The cover closes the belt drive of an electric cylinder and is also its rear mounting face, so it may carry the full 300 N. Datum: the seam with the belt housing, and the rod's axis.

- **Housing outline, to be matched flush:** 157 high from 26 below the axis, 56 wide up to 35 above it and 60 wide from 55 above it, with an arc between that runs tangent into the upper sides. The top is arched by 6.5 and the bottom bowed out by 2, both within the 157.
- **Fixing:** six M4 threads, 10 deep, 22 either side of the centre line, at 0, 45.75 and 91.5 above the axis. Two 4 mm dowels on the centre line, 21 below and 119 above, stand 6 proud.
- **Pulleys:** hubs 24 across, at 0 and 91.5, stand 2 past the seam and turn.
- **Rear face, ISO 15552 size 32:** four M6, 16 deep, on a 32.5 square, and a spigot 30 d11 × 4, all on the rod's axis. A flat bracket 50 square bolts on here.

Up to 26 mm deep without the spigot. Keep it light. 1,500 a year, IP40.

At 1,500 a year I mill it from 6061-T6 bar in two set-ups: outline, recesses and dowel holes from the seam, then threads and spigot from the back. It is anodised afterwards.

The M6 threads set the depth. 16 of thread plus 3 of drill point is 19; at 23 thick they stay blind, with 4 mm left, and dust stays out.

Near the rod's axis the recess is therefore only 4 deep and round, 32 across. That clears the hub by 2 mm axially and passes 4.5 inside the drilled holes. From 26 above the axis the recess goes 18 deep. The hub doesn't need that, but the extra 14 mm takes out about 90 g.

Two M4 heads fall under the bracket, so all six are sunk 6 deep. The 300 N pulls on the rod's axis, so at worst these two screws carry it alone, 150 N each.

The dowel holes are 4.03, so the cover slips on. The spigot is 29.9 × 4.

CAD program (OpenSCAD, mm):

```openscad
// Belt cover. The seam is z = 0 and the rear face looks toward -Z.
// y = 0 is the outline's lowest point, so the rod's axis is at y = 26 (AXIS_Z); heights named _Z run along y here.

$fn = 96;
eps = 0.01;

AXIS_Z = 26;
CENTRES = 91.5;
MOTOR_Z = AXIS_Z + CENTRES;
M6_PITCH = 1;
M4_CLEAR = 4.5;

function corners(x, y) = [[x, y], [-x, y], [-x, -y], [x, -y]];

BOLT_SQUARE = 32.5;
BOLTS = corners(BOLT_SQUARE / 2, BOLT_SQUARE / 2);
NOSE_D = 29.9;
PIVOT_L = 4;
COVER_L = 23;
CASE_H = 157;
CASE_W = 60;
WAIST_W = 56;
ARCH = 6.5;
KEEL = 2;
WAIST_Z = 61;
FLARE_Z = 81;
ROOM_W = 32;
COVER_DEEP = 18;
COVER_SHALLOW = 4;
COVER_STEP_Z = 52;
DOWELS = [[0, 5], [0, 145]];
DOWEL_L = 12;
DOWEL_HOLE = 4.03;
CASE_BOLTS = [for (p = BOLTS) [p[0], AXIS_Z + p[1]]];
COVER_SCREWS = [for (z = [AXIS_Z, AXIS_Z + CENTRES / 2, MOTOR_Z], x = [22, -22]) [x, z]];
COVER_SEAT_D = 8;
COVER_SEAT = 6;
CLEVIS_TAP = 16;

// Radius of an arc from half its chord and its rise.
function arc_radius(half, rise) = (half * half + rise * rise) / (2 * rise);

function arc(centre, r, from, to, steps = 32) =
    [for (i = [0 : steps])
        let (a = from + (to - from) * i / steps)
        centre + r * [cos(a), sin(a)]];

module holes(places, d, start, end) {
    for (p = places)
        translate([p[0], p[1], start])
            cylinder(d = d, h = end - start);
}

// Blind threads from the rear face, toward +Z.
module tapped(places, d, pitch, face, depth) {
    holes(places, d, face - eps, face + depth);
    holes(places, d - pitch, face - eps, face + depth + 3 * pitch);
}

module case_section() {
    wide = CASE_W / 2;
    narrow = WAIST_W / 2;
    keel_r = arc_radius(narrow, KEEL);
    keel_a = asin(narrow / keel_r);
    arch_r = arc_radius(wide, ARCH);
    arch_a = asin(wide / arch_r);
    flare_r = arc_radius(FLARE_Z - WAIST_Z, wide - narrow);
    flare_a = asin((FLARE_Z - WAIST_Z) / flare_r);
    polygon(concat(
        arc([0, keel_r], keel_r, 270 - keel_a, 270 + keel_a),
        arc([wide - flare_r, FLARE_Z], flare_r, -flare_a, 0),
        arc([0, CASE_H - arch_r], arch_r, 90 - arch_a, 90 + arch_a),
        arc([flare_r - wide, FLARE_Z], flare_r, 180, 180 + flare_a)
    ));
}

module belt_room(lowest) {
    hull()
        for (y = [lowest + ROOM_W / 2, MOTOR_Z])
            translate([0, y])
                circle(d = ROOM_W);
}

difference() {
    union() {
        translate([0, 0, -COVER_L])
            linear_extrude(COVER_L)
                case_section();
        translate([0, AXIS_Z, -COVER_L - PIVOT_L])
            cylinder(d = NOSE_D, h = PIVOT_L + eps);
    }
    holes([[0, AXIS_Z]], ROOM_W, -COVER_SHALLOW, eps); // clears the pulley's hub and leaves the clevis threads blind
    translate([0, 0, -COVER_DEEP])
        linear_extrude(COVER_DEEP + eps)
            belt_room(COVER_STEP_Z);
    holes(COVER_SCREWS, M4_CLEAR, -COVER_L - eps, eps);
    holes(COVER_SCREWS, COVER_SEAT_D, -COVER_L - eps, COVER_SEAT - COVER_L);
    holes(DOWELS, DOWEL_HOLE, -DOWEL_L / 2 - 0.5, eps);
    tapped(CASE_BOLTS, 6, M6_PITCH, -COVER_L, CLEVIS_TAP); // ISO 15552 size 32 rear face, for a clevis or foot
}
```
